The inner end of a drone's detachable left wing needs a closing rib that carries every root fitting. Positions are in mm: x outboard from the root face, y aft from the leading edge, z up from the chord plane. The section is 245 long and 15% thick, with 3.8% camber at 40% of its length, and the wing skins are 1.65. The rib holds a 22 mm joiner sleeve at y 83, z 9; a 6 mm incidence pin at y 190, z 4.5; and plugs of 20 x 9 at y 112 and 22 x 10 at y 144, both at z 8. A 3 mm spar, 20 high and centred at z 9, enters at y 68 from x = 7. A latch body 22 wide sinks 9 below the upper surface at y 40, as far as x = 37, tilted 11.5° with the skin, and takes two M2.5 screws at x = 30, 7.6 either side. Its top plate, 28 wide, lies on the skin. One rotor at full thrust puts 165 N on the pin at x = -6; rotor cant pulls the wing out with 9 N. Build 120 a year.

One piece has to place sleeve, pin, plugs, spar and latch to each other, or the wing will not mate. Sintered PA12 gives all these pockets, and the tilted latch seat, without tooling.

A 3 mm flange shows the full wing section at the root. Behind it the rib steps in by 1.85 mm, for the skins and their glue, and runs to x = 13; the skins are bonded over this 10 mm shelf.

The pin sits in a 6.2 mm hole through the full 13 mm. The load acts 12.5 mm from the middle of that hole, so the pressure peaks at the root face: 165 / (6 x 13) + 6 x 165 x 12.5 / (6 x 13²) = 14 MPa. The sleeve's hole is 22.2 mm, and the plug openings have 0.1 mm all round for glue.

Only round the latch does the rib reach further, to x = 42, because the latch screws stand at x = 30. Two 3.5 mm holes there take threaded inserts. Three pockets behind the flange save weight and leave the root face closed.

CAD program (FreeCAD, mm):

```python
"""Left root rib. x runs outboard from the aircraft's centre plane, so the root face is at x = ROOT_X."""

import math
import FreeCAD as App
import Part
from FreeCAD import Vector

ROOT_X = 88
WING = ((88, 0, 245, 0.15, 0.038), (1130, 23, 175, 0.13, 0.032), (1155, 26, 173.3, 0.128, 0.031), (1179, 32, 171.7, 0.123, 0.029), (1200, 44, 170.3, 0.117, 0.027),
        (1218, 61, 169.1, 0.11, 0.024), (1233, 83, 168.1, 0.1, 0.02), (1243, 109, 167.4, 0.09, 0.015), (1248, 133, 167.1, 0.085, 0.01), (1250, 153, 167, 0.08, 0.005))
SKIN = 1.65
EDGE = 0.8
RIM_BED = 0.2
FLANGE, ROOT_RIB_X = 3, 101
SPAR_Y = 68
SPAR_X = (95, 1123)
JOINER_Y = 83
JOINER_Z = 9
SLEEVE_D = 22
PIN_Y = 190
PIN_Z = 4.5
SIGNAL_PLUG, POWER_PLUG, PLUG_Z = (112, 20, 9), (144, 22, 10), 8  # y, width, height
LATCH_Y = 40
LATCH_TILT = 11.5
LATCH_SCREWS = ((30, -7.6), (30, 7.6))
SIDES = (1, -1)  # upper, lower


def block(xs, ys, zs, at=App.Placement()):
    box = Part.makeBox(xs[1] - xs[0], ys[1] - ys[0], zs[1] - zs[0], Vector(xs[0], ys[0], zs[0]))
    return box.transformed(at.toMatrix())


def posts(spots, d, zs, at=App.Placement()):
    """Round bosses or holes along the z of the place."""
    return [Part.makeCylinder(d / 2, zs[1] - zs[0], Vector(x, y, zs[0])).transformed(at.toMatrix()) for x, y in spots]


def prism(face, xs):
    """A face drawn at x = 0, extruded from xs[0] to xs[1]."""
    return face.translated(Vector(xs[0], 0, 0)).extrude(Vector(xs[1] - xs[0], 0, 0))


# local x, y and z lie along y, z and x
ALONG_X = App.Placement(Vector(0, 0, 0), App.Rotation(Vector(1, 1, 1), 120))


def ordinate(s, thick, side):
    """Height of a four-digit aerofoil of unit chord at s; thick is (thickness, camber)."""
    half = 5 * thick[0] * (0.2969 * math.sqrt(s) - 0.126 * s - 0.3516 * s**2 + 0.2843 * s**3 - 0.1036 * s**4)
    return half + side * thick[1] * (1 - ((s - 0.4) / (0.4 if s < 0.4 else 0.6)) ** 2)


def foil_point(row, u, side, inset=0):
    """A point of the upper (side 1) or lower (-1) surface; u runs from 0 at the nose to 1 at the tail."""
    x, nose, tail, *thick = row
    return Vector(x, nose + 0.8 * inset * (1 - u * u) + (tail - nose) * u * u, side * ((tail - nose) * ordinate(u * u, thick, side) + EDGE * u - inset))


def curve(points):
    spline = Part.BSplineCurve()
    spline.interpolate(Points=points, Parameters=[float(k) for k in range(len(points))])
    return spline.toShape()


def foil_whole(row):
    upper, lower = ([foil_point(row, k / 16, side) for k in range(17)] for side in SIDES)
    return Part.Wire([curve(upper), Part.makeLine(upper[-1], lower[-1]), curve(lower)])


def between(rows, x):
    """The two rows about x, and how far x lies from the first to the second."""
    k = min(max(sum(r[0] <= x for r in rows), 1), len(rows) - 1)
    return rows[k - 1], rows[k], (x - rows[k - 1][0]) / (rows[k][0] - rows[k - 1][0])


def chord(rows, x):
    a, b, f = between(rows, abs(x))
    return a[1] + (b[1] - a[1]) * f, a[2] + (b[2] - a[2]) * f


def height(rows, x, y, side, inset=0):
    """z of a flying surface over the point (x, y)."""
    a, b, f = between(rows, abs(x))
    nose, tail = chord(rows, x)
    u = math.sqrt(max(y - nose - 0.8 * inset, 0) / (tail - nose - 0.8 * inset))
    return foil_point(a, u, side, inset).z * (1 - f) + foil_point(b, u, side, inset).z * f


def inside(rows, xs, y, side, inset):
    """The height that a plate between two stations can reach."""
    return side * min(side * height(rows, x, y, side, inset) for x in xs)


def rib_outline(rows, xs, ys, inset):
    """A rib's face in (y, z), from its blunt nose to its blunt tail."""
    nose = chord(rows, max(xs))[0]
    first, last = math.sqrt(ys[0] - nose), math.sqrt(ys[1] - nose)
    ys = [nose + (first + (last - first) * k / 12) ** 2 for k in range(13)]
    upper, lower = ([Vector(0, y, inside(rows, xs, y, side, inset)) for y in ys] for side in SIDES)
    return Part.Face(Part.Wire([curve(upper), Part.makeLine(upper[-1], lower[-1]), curve(lower), Part.makeLine(lower[0], upper[0])]))


def rib_window(rows, x, ys, inset, border, xs):
    """A cutter with rounded corners that leaves a border along the rib's upper and lower edges."""
    corners = [Vector(0, y, height(rows, x, y, side, inset) - side * border) for side, y in ((-1, ys[0]), (-1, ys[1]), (1, ys[1]), (1, ys[0]))]
    window = prism(Part.Face(Part.makePolygon(corners + corners[:1])), xs)
    return window.makeFillet(2, [e for e in window.Edges if e.BoundBox.XLength > 1])


LATCH = App.Placement(Vector(ROOT_X, LATCH_Y, height(WING, ROOT_X, LATCH_Y, 1)), App.Rotation(Vector(1, 0, 0), LATCH_TILT))


def make_left_root_rib():
    face, xs = ROOT_X + FLANGE, (ROOT_X, ROOT_RIB_X)
    p = prism(Part.Face(foil_whole((0, *WING[0][1:]))), (ROOT_X, face))
    p = p.fuse(prism(rib_outline(WING, xs, (5, 234), SKIN + RIM_BED), (face, ROOT_RIB_X)))
    p = p.fuse(prism(rib_outline(WING, (ROOT_X + 42,), (LATCH_Y - 15, LATCH_Y + 15), SKIN + RIM_BED + 0.1), (face, ROOT_X + 42)))
    p = p.removeSplitter()

    cuts = [block((13, 50), (-30, 20), (-40, -16), LATCH)]
    for ys in ((9, 22), (169, 182), (200, 214)):
        cuts.append(rib_window(WING, ROOT_X, ys, SKIN + RIM_BED, 2, (face, ROOT_RIB_X)))
    cuts.append(block((-1, 37.2), (-11.2, 11.2), (-9, 8), LATCH))
    cuts.append(block((-1, FLANGE + 1), (-14.2, 14.2), (0, 8), LATCH))
    cuts += posts(LATCH_SCREWS, 3.5, (-14.5, -8), LATCH)
    cuts.append(block((SPAR_X[0], ROOT_RIB_X), (SPAR_Y - 1.6, SPAR_Y + 1.6), (JOINER_Z - 10.1, JOINER_Z + 10.1)))
    cuts += posts([(JOINER_Y, JOINER_Z)], SLEEVE_D + 0.2, xs, ALONG_X)
    cuts += posts([(PIN_Y, PIN_Z)], 6.2, xs, ALONG_X)
    for y, wide, high in (SIGNAL_PLUG, POWER_PLUG):
        cuts.append(block(xs, (y - wide / 2 - 0.1, y + wide / 2 + 0.1), (PLUG_Z - high / 2 - 0.1, PLUG_Z + high / 2 + 0.1)))
    for cutter in cuts:
        p = p.cut(cutter)
    return p.removeSplitter()


result = make_left_root_rib()
Part.show(result)
```
